The last joint of a robot arm, which turns the tool with up to 23 N·m, is held together by this part. From its rear face on the wrist body, a reducer ring 60 mm across reaches 2.5 mm into the part and needs eight M3 threads on a 54 mm circle; the reducer's 43 mm cup turns up to 10 mm; a 35 × 60 × 10 cross-roller bearing lies from 13.5 to 23.5 mm; and an 80 mm cover, centred in the bearing's bore, needs four M4 threads on a 68.5 mm circle. The body's front face, 68 mm wide and 82 to 84 mm high, has M5 threads 11 mm deep at ±28.5 mm across and ±35 mm up and down; the tool's weight adds 8 N·m of tilt, the grease must be renewable from outside in a dusty shop, and the yearly number is 500.

Nearly every surface is a fit, a sealing face or a thread, so a casting would save little. The part is milled from a 6061-T6 block in two set-ups on a five-axis machine.

The rear is an 82 mm square flange, 16 mm thick, which about matches the body in height and stands out 7 mm past each of its sides, to carry the round in front. In front an 80 mm round stands up to 24.5 mm. It leaves 0.9 mm beside the heads of the four M5 screws, and M5 × 25 screws enter the body by 9 mm.

From behind, a 60 mm pilot 2.5 mm deep takes half of the reducer's ring. The other half is free to centre the housing in the body. A 46 mm bore gives the cup 1.5 mm all round. From the front, a 60 mm seat 11 mm deep takes the bearing and leaves 1 mm for the cover's spigot.

Two M6 grease ways enter the cup's room from opposite sides, one as inlet and one as vent.

The part in build123d (millimetres):

```python
"""Twist housing."""

import math
from collections import namedtuple
from build123d import *

LEAD_IN, GLAND_LEAD, GLAND_ANGLE = 0.5, 1.5, 30  # a bore that takes an O-ring has the longer lead-in
EDGE_BREAK = 0.4  # the chamfer on cut edges that a hand meets
PITCH = {3: 0.5, 4: 0.7, 5: 0.8, 6: 1, 8: 1.25, 10: 1.5, 12: 1.75, 16: 2}
TAP_DRILL = {3: 2.5, 4: 3.3, 5: 4.2, 6: 5, 8: 6.8, 10: 8.5, 12: 10.2, 16: 14}
CLEAR = {3: 3.4, 4: 4.5, 5: 5.5, 6: 6.6, 8: 9, 10: 11, 12: 13.5, 16: 18}
WRIST_NOSE = 56.5
WRIST_H = 82
Wave = namedtuple("Wave", "d ring_t circle cup length boss boss_circle pilot grams")
WAVE_17 = Wave(60, 5, 54, 43, 12.5, 35, 26, 18, 100)
TWIST_BEARING = (35, 60, 10)
TWIST_WAVE_X = 54
TWIST_BEARING_X = 70
GREASE_THREAD = 6
WAYS = {"+X": (1, 0, 0), "-X": (-1, 0, 0), "+Y": (0, 1, 0), "-Y": (0, -1, 0), "+Z": (0, 0, 1), "-Z": (0, 0, -1)}
Holes = namedtuple("Holes", "out level points d depth kind", defaults=["drill"])
Flat = namedtuple("Flat", "out level outline stock")
Rim = namedtuple("Rim", "out level outline arc", defaults=[(0, 360)])
CENTRE = [(0, 0)]


def polar(r, angle, centre=(0, 0)):
    return centre[0] + r * math.cos(math.radians(angle)), centre[1] + r * math.sin(math.radians(angle))


def bolt_circle(d, count, first=0, centre=(0, 0), spread=(0,)):
    return [polar(d / 2, first + 360 * k / count + s, centre) for k in range(count) for s in spread]


def corners_of(u, v, centre=(0, 0)):
    return [(centre[0] + a * u, centre[1] + b * v) for a, b in ((1, 1), (-1, 1), (-1, -1), (1, -1))]


def spot(out, level, u=0, v=0):
    return Vector({"X": (level, u, v), "Y": (u, level, v), "Z": (u, v, level)}[out[-1]])


def facing(out, level, u=0, v=0):
    return Plane(spot(out, level, u, v), x_dir=(0, 1, 0) if out[1] == "X" else (1, 0, 0), z_dir=WAYS[out]).location


def handed(out):
    """-1 on the work planes whose second coordinate runs against the piece's."""
    return -1 if out in ("-X", "+Y", "-Z") else 1


def rounded(corners, r=0):
    """An outline is a chain of circles (u, v, radius), anticlockwise, joined by tangents; hollow corners are negative. This one rounds a polygon."""
    chain = []
    for k, corner in enumerate(corners):
        here, radius = Vector(corner[:2]), corner[2] if len(corner) > 2 else r
        a, b = ((Vector(corners[i % len(corners)][:2]) - here).normalized() for i in (k - 1, k + 1))
        centre = here + (a + b).normalized() * (radius / math.sin(math.radians(a.get_angle(b)) / 2))
        chain.append((centre.X, centre.Y, math.copysign(radius, b.cross(a).Z)))
    return chain


def rect(u0, u1, v0, v1, r):
    return rounded([(u0, v0), (u1, v0), (u1, v1), (u0, v1)], r)


def offset(outline, by):
    return [(u, v, r + by) for u, v, r in outline]


def arcs_of(outline):
    """Each circle of an outline with the angles of its normal where the outline meets and leaves it."""
    normals = []
    for (u, v, r), (u1, v1, r1) in zip(outline, outline[1:] + outline[:1]):
        normals.append(math.degrees(math.atan2(v1 - v, u1 - u) - math.acos((r - r1) / math.hypot(u1 - u, v1 - v))))
    return [((u, v), r, normals[k - 1], normals[k - 1] + (normals[k] - normals[k - 1]) % math.copysign(360, r)) for k, (u, v, r) in enumerate(outline)]


def sketch_of(out, outline):
    """The outline as a face on the work plane that looks toward `out`."""
    flip = handed(out)
    arcs = [[(p[0], flip * p[1]) for p in (polar(r, a, c) for a in (a0, (a0 + a1) / 2, a1))] for c, r, a0, a1 in arcs_of(outline)]
    arcs = [arc[::flip] for arc in arcs[::flip]]
    with BuildSketch() as sketch:
        with BuildLine():
            for arc, following in zip(arcs, arcs[1:] + arcs[:1]):
                ThreePointArc(*arc)
                Line(arc[2], following[0])
        make_face()
    face = sketch.face()
    return face if face.normal_at().Z > 0 else -face


def prism(out, level, outline, height, draft=0, edge=0, near=0):
    """An extrusion from `level` toward `out`, with draft; `edge` rounds its far end, and `near` the other."""
    with BuildPart() as part:
        extrude(sketch_of(out, outline), height, dir=(0, 0, 1), taper=draft)
        for k, radius in ((-1, edge), (0, near)):
            if radius:
                fillet(part.faces().sort_by(Axis.Z)[k].edges(), radius)
    return facing(out, level) * part.part


def turned(profile, at=Location()):
    """A revolve of (radius, z) points; a third number rounds that corner."""
    with BuildPart() as part:
        with BuildSketch(Plane.XZ) as sketch:
            Polygon(*[point[:2] for point in profile], align=None)
            for r, z, radius in (point for point in profile if len(point) > 2):
                fillet(sketch.vertices().sort_by_distance((r, z))[0], radius)
        revolve(axis=Axis.Z)
    return at * part.part


def rim_cutter(out, level, outline, arc):
    """A 45 degree band that runs out past the face and past the wall."""
    b = EDGE_BREAK
    if len(outline) > 1:
        foot = level - 2 * b * sum(WAYS[out])
        return prism(out, foot, offset(outline, 2 * b), 3 * b) - prism(out, foot, offset(outline, b), 3 * b, 45)
    u, v, r = outline[0]
    with BuildPart() as band:
        with BuildSketch(Plane.XZ):
            Polygon((abs(r - 2 * b), b), (abs(r + b), -2 * b), (abs(r + b), b), align=None)
        revolve(axis=Axis.Z, revolution_arc=arc[1] - arc[0])
    return facing(out, level, u, v) * Rot(0, 0, min(handed(out) * angle for angle in arc)) * band.part


def cutters(feature):
    """The solids that a milled flat, a broken edge or a pattern of holes takes away."""
    if isinstance(feature, Flat):
        return [prism(*feature)]
    if isinstance(feature, Rim):
        return [rim_cutter(*feature)]
    r, depth = feature.d / 2, feature.depth
    wall = [(r + LEAD_IN, 0), (r, -LEAD_IN)] if feature.kind in ("seat", "ream") else [(r, 0)]
    if feature.kind == "gland":
        wall = [(r + GLAND_LEAD * math.tan(math.radians(GLAND_ANGLE)), 0), (r, -GLAND_LEAD)]
    wall += [(r, -depth)]
    if feature.kind == "blind":
        depth += 0.3 * feature.d
    if feature.kind == "tap":
        r, depth = TAP_DRILL[feature.d] / 2, depth + 2 * PITCH[feature.d]
        wall += [(r, -feature.depth), (r, -depth)]
        depth += r * math.tan(math.radians(20))
    tool = turned([(0, 0), *wall, (0, -depth)])
    return [place * tool for place in places(feature)]


def grease_way(name, out, level, point, length, kind="drill"):
    """A drilled way into a reducer's grease room, with its mouth tapped."""
    return {f"{name} way": Holes(out, level, [point], TAP_DRILL[GREASE_THREAD], length, kind), name: Holes(out, level, [point], GREASE_THREAD, 9, "tap")}


def places(holes, lift=0):
    return [facing(holes.out, holes.level, *p) * Pos(0, 0, lift) for p in holes.points]


def machine(features):
    """Cuts the features from the piece that is being built."""
    add([tool for feature in features.values() for tool in cutters(feature)], mode=Mode.SUBTRACT)


def wave_bolts(unit):
    return bolt_circle(unit.circle, 8, 22.5)


TWIST_HOUSING_BOLTS = corners_of(28.5, 35)
TWIST_D, TWIST_FLANGE_T, TWIST_CAP_SCREWS = 80, 16, bolt_circle(68.5, 4, 45)
TWIST_HOUSING_L = TWIST_BEARING_X + TWIST_BEARING[2] + 1 - WRIST_NOSE
TWIST_FLANGE = rect(-WRIST_H / 2, WRIST_H / 2, -WRIST_H / 2, WRIST_H / 2, 9)
TWIST_RING_Z = TWIST_WAVE_X + WAVE_17.ring_t - WRIST_NOSE
TWIST_HOUSING_CUTS = {
    "bearing seat": Holes("+Z", TWIST_HOUSING_L, CENTRE, TWIST_BEARING[1], TWIST_BEARING[2] + 1, "seat"),
    "shoulder": Holes("+Z", TWIST_BEARING_X - WRIST_NOSE, CENTRE, 53, 1.5, "pocket"),
    "cup room": Holes("+Z", TWIST_BEARING_X - WRIST_NOSE, CENTRE, WAVE_17.cup + 3, TWIST_BEARING_X - WRIST_NOSE + 1, "pocket"),
    "ring pilot": Holes("-Z", 0, CENTRE, WAVE_17.d, TWIST_RING_Z, "seat"),
    "ring screws": Holes("-Z", TWIST_RING_Z, wave_bolts(WAVE_17), 3, 6.5, "tap"),
    "screws": Holes("-Z", 0, TWIST_HOUSING_BOLTS, CLEAR[5], TWIST_FLANGE_T),
    "cap screws": Holes("+Z", TWIST_HOUSING_L, TWIST_CAP_SCREWS, 4, 10, "tap"),
    **grease_way("grease inlet", "+Y", WRIST_H / 2, (0, 10), 19),
    **grease_way("grease vent", "-Y", -WRIST_H / 2, (0, 10), 19),  # also vents the gears that drive the reducer from inside the wrist body, through their open bearings
}

with BuildPart() as part:
    extrude(sketch_of("+Z", TWIST_FLANGE), TWIST_FLANGE_T)
    Cylinder(TWIST_D / 2, TWIST_HOUSING_L, align=(Align.CENTER, Align.CENTER, Align.MIN))
    machine(TWIST_HOUSING_CUTS)

result = part.part
```
